- Swinging frame of a recessed turn latch that pulls a case's lid down. It carries a hook slide and the cam that moves it.
- Datum: axis of the hinge pin, a 2.5 mm wire. "Up" is out of the recess, "along" is towards the lid.
- The recess's floor is 6 mm below the pin. The body must swing out 48 degrees and stop itself at both ends.
- A fixed bracket, 29 mm wide, stands round the pin, from 4.8 mm behind it to 7.2 mm along.
- The slide is 28 mm wide and 1.2 thick, with its underside 1.3 mm up. When shut, it begins 9 mm along.
- The cam turns on an axis 19 mm along. Its flange, 18 mm across, has its upper face 4.2 mm up; its hub is 15 mm.
- A spring washer, 22 mm across, sits on the body round the hub, at most 5.5 mm up, and pulls the flange against the body with 35 N.
- Pull when shut: up to 210 N.
- 6,000 a year, dry use.

The body is a channel that guides the slide, houses the cam and hangs on the pin. All of that folds from one blank of 1.2 mm DC01, stamped, bent and chromed.

The sides stand 29.6 mm apart inside. That clears the bracket by 0.3 mm a side and the slide by 0.8. From 9.5 mm along, the sides fold inward as lips under the slide, with 0.1 mm of play, so slide and cam flange stay stacked under the top plate. The plate's upper face is 5.4 mm up, within the washer's limit, and its 15.2 mm hole is the hub's bearing.

Near the pin the sides grow into two ears with 2.7 mm holes. The 210 N pull presses there with 210 / (2 x 1.2 x 2.5) = 35 MPa, which is little for this steel. Each ear has two corners: one meets the recess's floor when the latch is shut, the other at 48 degrees. No separate stop is needed.

The model, in OpenSCAD:

```openscad
// Latch body.

$fn = 96;

SHEET = 1.2;
BEND = 0.65;
DISH_FLOOR = 12;
HINGE_Z = -6;
SWING = 48;
WIRE_D = 2.5;
SLIDER_W = 28;
SLIDER_Z = 1.3;
SLIDER_FOOT = 9;
BODY_L = 34;
LIP = 4;
CAM_Y = 19;
CAM_Z = 2.7;
CAM_T = 1.5;
HUB_D = 15;
PLAY = 0.2;
SIDE_PLAY = 0.3;
BODY_IN = SLIDER_W / 2 + 0.8;
BODY_Z = CAM_Z + CAM_T;

x = BODY_IN + SHEET / 2;
low = SLIDER_Z - (PLAY + SHEET) / 2;
floor = DISH_FLOOR + HINGE_Z - PLAY / 4;
top = BODY_Z + SHEET;
neck = low + SHEET / 2 + BEND;
ear = SLIDER_FOOT - 1;

eps = 0.01;
arc_steps = 16;

// A rectangle with round corners, from -half to half and from bottom to top.
module rounded(half, bottom, top, r) {
    hull()
        for (px = [-half + r, half - r], py = [bottom + r, top - r])
            translate([px, py]) circle(r);
}

// A sheet that is folded into a box section, from the body's far end towards the hinge.
module folded(bottom, length) {
    translate([0, BODY_L, 0])
        rotate([90, 0, 0])
            linear_extrude(length)
                difference() {
                    rounded(BODY_IN + SHEET, bottom, top, BEND + SHEET);
                    rounded(BODY_IN, bottom + SHEET, top - SHEET, BEND);
                }
}

// The point (y, z) after a turn about the hinge, in degrees.
function swung(y, z, angle) =
    [y * cos(angle) - z * sin(angle), y * sin(angle) + z * cos(angle)];

// each ear's two corners stop the swing on the dish's floor
heel = floor - SIDE_PLAY;
toe = swung(-floor / 2, -floor, -SWING);

module side() {
    rotate([90, 0, 90])
        linear_extrude(2 * SLIDER_W, center = true)
            polygon(concat(
                [for (i = [0:arc_steps]) swung(0, -heel, -SWING * i / arc_steps)],
                [
                    toe,
                    [toe[0], top + eps],
                    [BODY_L + eps, top + eps],
                    [BODY_L + eps, neck],
                    [ear, neck],
                    [ear, -floor]
                ]
            ));
}

module body() {
    intersection() {
        folded(-2 * DISH_FLOOR, 2 * BODY_L);
        side();
    }
}

// lips guide the slider
module lips() {
    difference() {
        folded(low - SHEET / 2, BODY_L - SLIDER_FOOT - 0.5);
        translate([0, 0, low])
            cube([2 * (x - LIP), 4 * BODY_L, 2 * SHEET], center = true);
    }
}

module wire() {
    rotate([0, 90, 0])
        cylinder(d = WIRE_D + PLAY, h = 2 * SLIDER_W, center = true);
}

module hub() {
    translate([0, CAM_Y, 0])
        cylinder(d = HUB_D + PLAY, h = 4 * DISH_FLOOR, center = true);
}

difference() {
    union() {
        body();
        lips();
    }
    wire();
    hub();
}
```
